The gantry's vacuum pump stands on top of a steel post, and we need the piece between them. It also closes the post.

The post is a square tube, 250 mm outside with 8 mm walls and 16 mm corner radii. Its top is cut square. Nobody can reach inside it once the frame stands.

Take the post's axis as datum. The pump's foot is 8 mm thick and has four 9 mm holes, at x = ±102 mm and y = -90 and +95 mm. The foot covers 230 x 215 mm. The pump weighs 42 kg, runs all day and shakes a little. It must come off from above for service.

Nothing may stand out past the post's sides. We need 60 a year.

The pump must be screwed down from above with no hand underneath, so the seat itself has to carry the threads. That sets the thickness: 9.5 mm plate gives an M8 screw 1.2 diameters of thread. The weight, 42 x 9.81 = 410 N, would need far less.

The outline is the post's, drawn in by 5 mm all round: 240 mm square with 11 mm corners. At the post's own 250 mm the edge would be flush with its sides: a fillet would have no ledge to lie on, and a bead over the joint would stand out past the sides by about 2 mm. The smaller plate leaves a 5 mm ledge all round for a fillet with 4 mm legs. It still laps the 8 mm wall by 3 mm, so it closes the tube, and it still carries the pump's whole foot. S235 welds to the post and is painted with it.

The four M8 holes go right through, at x = ±102 and y = -90 and +95 mm. Their edges lie at least 11 mm inside the tube's wall, so the screw tips end in free space. The plate is laser-cut and then tapped. It needs no other machining.

The model, in build123d:

```python
"""Pump seat."""

from functools import cache
from build123d import *

T10 = 9.53
BOX_R = 16
POST_W = 250
WELD_LEDGE = 5  # so much of the post's end stays bare all round, for the fillet
PUMP_BOLTS = [(x, y) for x in (-102, 102) for y in (-90, 95)]
PX = (1, 0, 0)
PY = (0, 1, 0)
PZ = (0, 0, 1)
CUT = Mode.SUBTRACT
ON_BASE = (Align.CENTER, Align.CENTER, Align.MIN)


def place(at, z=PZ, x=None):
    return Location(Plane(at, x_dir=x or (PX if abs(z[0]) < 0.9 else PY), z_dir=z))


def at_z(points, z):
    return [(x, y, z) for x, y in points]


def bosses(points, way, d, length, mode=Mode.ADD):
    with Locations(*[place(p, way) for p in points]):
        Cylinder(d / 2, length, align=ON_BASE, mode=mode)


def holes(points, way, d, depth):
    bosses(points, way, d, depth, CUT)


@cache
def make_post_cap(pump=False):
    with BuildPart() as p:
        with BuildSketch():
            RectangleRounded(POST_W - 2 * WELD_LEDGE, POST_W - 2 * WELD_LEDGE, BOX_R - WELD_LEDGE)
        extrude(amount=T10)
        if pump:
            holes(at_z(PUMP_BOLTS, 0), PZ, 8, T10)
    return p.part


result = make_post_cap(True)
```
